The hose of a suction pool cleaner plugs into this piece, which must turn freely on the cleaner's head so that the hose doesn't wind up.

Heights are from the top of the head, along the swivel's axis. An HDPE ring has a 49.5 mm bore from −9.5 to 4 mm, and its top face takes thrust. A cap holds the piece down. Its inner face is at 7 mm, between radii of 26.1 and 30.5 mm, and its own bore of 49.5 mm ends at 13.5 mm. Above that there is room up to 80 mm.

The hose has a male cuff, 38 mm outside and at least 45 mm long. It goes in and out by hand, yet must hold when the flooded cleaner is lifted by it with 60 N. In use, suction presses the piece down with up to 68 N. Dirt 10 by 20 mm passes through. Chlorinated water and sun. Yearly need: 30,000.

Two jobs meet here, a bearing and a hose socket. PP slides well on HDPE, stands chlorine and is tough enough to grip a cuff. It must be a light-stabilised grade, since plain PP turns brittle in the sun. It is injection moulded, parting under the flange, with two core pins that meet at the hose's stop.

A flange 2.5 mm thick and 59 mm across runs between ring and cap with 0.5 mm of end play. The 49 mm body has 0.25 mm all round. The lifting pull goes to the cap over π × (29.6² − 26.1²) = 612 mm², so 60 N is only 0.1 MPa.

The socket is 44 mm deep. It tapers from 38.4 to 37.2 mm, so the cuff starts easily and tightens. A barb 0.3 mm high near the bottom adds hold. The socket's last 12 mm stands free of the outer skin, as a 1.5 mm ring that can stretch over the cuff and let the barb strip off its core. The stop leaves 34 mm for water and dirt.

The model, in build123d:

```python
"""Swivel cone. The hose's cuff pushes into its mouth; its flange turns between bearing and collar."""

import math
from build123d import *

WALL = 2.5
LEAD = 0.6  # lead-in chamfers
NECK_BORE_R = 32.9
COLLAR_STEPS = ((41.5, 2.5), (34, 9.5), (28.5, 13.5))  # radius, top
SPIGOT_T = 2
CATCH_PLAY = 0.3
CONE_TIP_R, CONE_ROOT_R, CONE_TOP = 21, 24.5, 64
HOSE_D = 38  # the male cuff of a standard 38 mm (1 1/2 inch) sectional pool hose
HOSE_DEPTH, HOSE_TAPER, HOSE_STOP_R = 44, 0.8, 17
BARB_H, BARB_DEPTH, SOCKET_T, SOCKET_FREE = 0.3, 41, 1.5, 12  # the socket's last stretch stands free of the cone's skin
BEARING_TOP = 4
TAIL_Z = -6
SWIVEL_PLAY = 0.25


def tan(degrees):
    return math.tan(math.radians(degrees))


def hose_socket():
    """Radius and height down the cone's bore: a holding taper from 38.4 to 37.2, a barb of 36.7, and a stop."""
    def bore(depth, less=0):
        return HOSE_D / 2 + 0.2 - depth * tan(HOSE_TAPER) - less, CONE_TOP - depth
    return [bore(0), bore(BARB_DEPTH - 2), bore(BARB_DEPTH, BARB_H), bore(BARB_DEPTH + 2 * BARB_H), bore(HOSE_DEPTH), (HOSE_STOP_R, CONE_TOP - HOSE_DEPTH)]


rim, under, over = NECK_BORE_R - CATCH_PLAY - SPIGOT_T - 1, BEARING_TOP, COLLAR_STEPS[1][1] - WALL - SWIVEL_PLAY * 2
root, socket = COLLAR_STEPS[2][1], hose_socket()
sleeve, stop = socket[-2][0] + SOCKET_T, CONE_TOP - HOSE_DEPTH
with BuildPart() as cone:
    with BuildSketch(Plane.XZ) as section:
        Polygon((CONE_ROOT_R - 1.8, TAIL_Z), (CONE_ROOT_R - LEAD, TAIL_Z), (CONE_ROOT_R - 0.1, TAIL_Z + LEAD), (CONE_ROOT_R, under), (rim, under), (rim - 0.05, over),
                (CONE_ROOT_R, over), (CONE_ROOT_R - 0.1, root), (CONE_TIP_R, CONE_TOP), *socket, (HOSE_STOP_R + 0.5, stop - SOCKET_T), (sleeve, stop - SOCKET_T),
                (sleeve + 0.15, stop + SOCKET_FREE), (sleeve + 1.5, stop + SOCKET_FREE), (CONE_ROOT_R - 2, root), align=None)
        fillet(section.vertices().group_by(Axis.Y)[-1], 0.6)
        fillet([v for v in section.vertices() if abs(v.X - CONE_ROOT_R) < 0.01], 0.6)
    revolve(axis=Axis.Z)

result = cone.part
```
